The front end of a 400 W servo motor: it holds the front bearing, closes the stator frame and mounts the motor. Positions run backward from the mounting face.

The mounting follows the common 60 mm servo face, with a 50 mm spigot, 3 mm long, and four 5.5 mm clearance holes on a 70 mm circle. The bearing, 15 x 35 x 11, starts at the face and is fixed both ways. A shaft circlip, 18.7 mm outside, lies just ahead of it and is fitted from the front.

The frame starts at 7 mm: 60 mm square, its corners notched 5 mm clear of the mounting holes' axes to let the screws in, bore 54 H6 down to 11.5 mm, then 52.5 mm, with M3 threads 8.5 mm deep at (15.6, 25.9) and its quarter turns. The bore's mouth is opened to 55.6 mm as far as 8.4 mm, for a 54 x 1 O-ring that seals on the flange's rear spigot. The stator's end insulator begins at 15.5 mm. Nothing may stand proud of the mounting face except the spigot.

About 1.8 kg of motor hangs on it, and torque peaks at 3.8 N·m. Yearly need: 3,000.

Loads are light, while the shape is a hub inside a thin spigot ring. Die-cast A380 gives that directly: a cored pocket with 3° draft separates the two, leaving about 3 mm round the bearing and 2.4 mm in the spigot. At 3,000 a year a die is reasonable.

Rotor centring decides the machining. The 35 mm bearing seat and the 53.99 mm rear spigot are turned in one chucking, and the mounting face is then cut from them. A 3 mm wall ahead of the bearing stops it, and a circlip groove at 11 mm holds it from behind. The front opening is 30 mm, so the shaft circlip and a pressing tool for the inner ring can pass.

The hub ends at 14 mm, 1.5 mm short of the end insulator. The M3 heads sink into counterbores 6 mm wide and 3.5 mm deep, and so lie 0.5 mm below the mounting face.

CAD program (build123d, mm):

```python
"""Motor flange."""

from math import cos, radians, tan
from build123d import *

REGISTER = 0.01  # a centring spigot, h6, under its H6 recess
EDGE = 0.3
CAST_STOCK, ROOT_R = 0.3, 0.6
CORE_DRAFT = 1.6
HUB_DRAFT = 3
CLEARANCE = {2: 2.4, 2.5: 2.9, 3: 3.4, 4: 4.5, 5: 5.5}
GLAND_DEPTH = 0.8
FRAME, CORNER_D, PILOT_D, BOLT_CIRCLE = 60, 80, 50, 70
BOLT = BOLT_CIRCLE / 2 * cos(radians(45))
ALL_ROUND = 90  # a step that leaves the square outline as it is
FLANGE_T = 7
STATOR_D, SPIGOT_L, PILOT_L = 54, 3.5, 3
FLANGE_END = 14
GLAND_D = STATOR_D + 2 * GLAND_DEPTH
FLANGE_OUTSIDE = [(PILOT_D - REGISTER, 0), (ALL_ROUND, FLANGE_T), (STATOR_D - REGISTER, FLANGE_T + SPIGOT_L), (46, FLANGE_END)]
FLANGE_INSIDE = [(30, 0), (35, FLANGE_END)]
FLANGE_GROOVE = (37, 11, 12.6)  # DIN 472
TIE = (15.6, 25.9)  # M3 tie screws in the frame's lobes
TIE_SINK_D = 6
FRONT_SINK = 3.5
FLIP = Rot(180, 0, 0)


def quad(x, y):
    """A point in each corner of the frame."""
    return [(x, y), (-y, x), (-x, -y), (y, -x)]


BOLTS = quad(BOLT, BOLT)


def underneath(points, z):
    return [Pos(x, y, z) * FLIP for x, y in points]


def contour(steps, start=0, inside=False, edge=EDGE):
    """(radius, z) along a row of steps, with a lead-in chamfer on each outer corner."""
    way, points = -1 if inside else 1, []
    for k, (d, end) in enumerate(steps):
        rises = [way * (d - steps[j][0]) / 2 if 0 <= j < len(steps) else 2 * edge for j in (k - 1, k + 1)]
        first, last = [min(edge, round(rise / 2, 1)) if rise > 0.15 else 0 for rise in rises]
        points += [(d / 2 - way * first, start), (d / 2, start + first)] if first else [(d / 2, start)]
        points += [(d / 2, end - last), (d / 2 - way * last, end)] if last else [(d / 2, end)]
        start = end
    return points


def bore(steps, start=0):
    return contour(steps, start, inside=True)


def cast_contour(steps, start, inside=False):
    """The same steps as cast, with machining stock and draft away from the step on the parting."""
    way, points = -1 if inside else 1, []
    crest = max(range(len(steps)), key=lambda k: way * steps[k][0])
    levels = [z + (CAST_STOCK if k > crest else -CAST_STOCK) for k, z in enumerate([start, *(end for _, end in steps)])]
    for k, (d, _) in enumerate(steps):
        r = min(d, GLAND_D) / 2 + way * CAST_STOCK
        wide = r + way * (levels[k + 1] - levels[k]) * tan(radians(HUB_DRAFT))
        points += zip((wide, r) if k > crest else (r, wide), levels[k:k + 2])
    return points


def half_section(outside, inside=None):
    inside = inside or [(0, outside[0][1]), (0, outside[-1][1])]
    with BuildSketch(Plane.XZ) as half:
        Polygon(*outside, *inside[::-1], align=None)
    return half.sketch


def band(d0, d1, z0, z1):
    """Half section of a plain ring."""
    return half_section([(d1 / 2, z0), (d1 / 2, z1)], [(d0 / 2, z0), (d0 / 2, z1)])


def bore_groove(d, z0, z1):
    return band(d - 3, d, z0, z1)


def cored_ring(r0, r1, floor, mouth):
    """Half section of a drafted ring pocket with a rounded floor."""
    flare = abs(mouth - floor) * tan(radians(HUB_DRAFT))
    with BuildSketch(Plane.XZ) as pocket:
        Polygon((r0, floor), (r1, floor), (r1 + flare, mouth), (r0 - flare, mouth), align=None)
        fillet([v for v in pocket.vertices() if abs(v.Y - floor) < 0.01], 1)
    return pocket.sketch


def square_section(corner_d, z=0):
    with BuildSketch(Plane.XY.offset(z)) as outline:
        Rectangle(FRAME, FRAME)
        Circle(corner_d / 2, mode=Mode.INTERSECT)
    return outline.sketch


def tapered(outline, height, angle, end_r=0):
    """An outline drawn out along z, narrowing by its draft, its far end rounded."""
    with BuildPart() as prism:
        extrude(outline, height, dir=(0, 0, 1))
        draft(prism.faces().sort_by(Axis.Z)[1:-1], Plane(outline.center(), z_dir=(0, 0, height)), angle)
        if end_r:
            fillet(rims(prism, outline.center().Z + height), end_r)
    return prism.part


def circles(part, z, radii):
    """The whole circles at that height with a radius in that span."""
    return [e for e in part.edges().filter_by(GeomType.CIRCLE) if e.is_closed and abs(e.arc_center.Z - z) < 0.01 and radii[0] < e.radius < radii[1]]


def rims(part, z):
    """The outlines of the level faces at that height."""
    return [e for face in part.faces().filter_by(Plane.XY) if abs(face.center().Z - z) < 0.01 for e in face.outer_wire().edges()]


def motor_flange_casting():
    with BuildPart() as casting:
        add(tapered(square_section(CORNER_D, FLANGE_T + CAST_STOCK), -(FLANGE_T + 2 * CAST_STOCK), CORE_DRAFT))
        revolve(half_section(cast_contour(FLANGE_OUTSIDE, -PILOT_L)), Axis.Z)
        revolve(half_section(cast_contour(FLANGE_INSIDE, -PILOT_L, inside=True)), Axis.Z, mode=Mode.SUBTRACT)
        revolve(cored_ring(21, 24.2, 1.5, 15), Axis.Z, mode=Mode.SUBTRACT)
        for z in (-CAST_STOCK, FLANGE_T + CAST_STOCK):
            fillet(circles(casting, z, (PILOT_D / 2, FRAME / 2)), ROOT_R)
    return casting.part


with BuildPart() as flange:
    add(motor_flange_casting())
    revolve(half_section(contour(FLANGE_OUTSIDE, -PILOT_L), bore(FLANGE_INSIDE, -PILOT_L)), Axis.Z, mode=Mode.INTERSECT)
    revolve(bore_groove(*FLANGE_GROOVE), Axis.Z, mode=Mode.SUBTRACT)
    with Locations(*BOLTS):
        Hole(CLEARANCE[5] / 2)
    with Locations(*underneath(quad(*TIE), 0)):
        CounterBoreHole(CLEARANCE[3] / 2, TIE_SINK_D / 2, FRONT_SINK)

result = flange.part
```
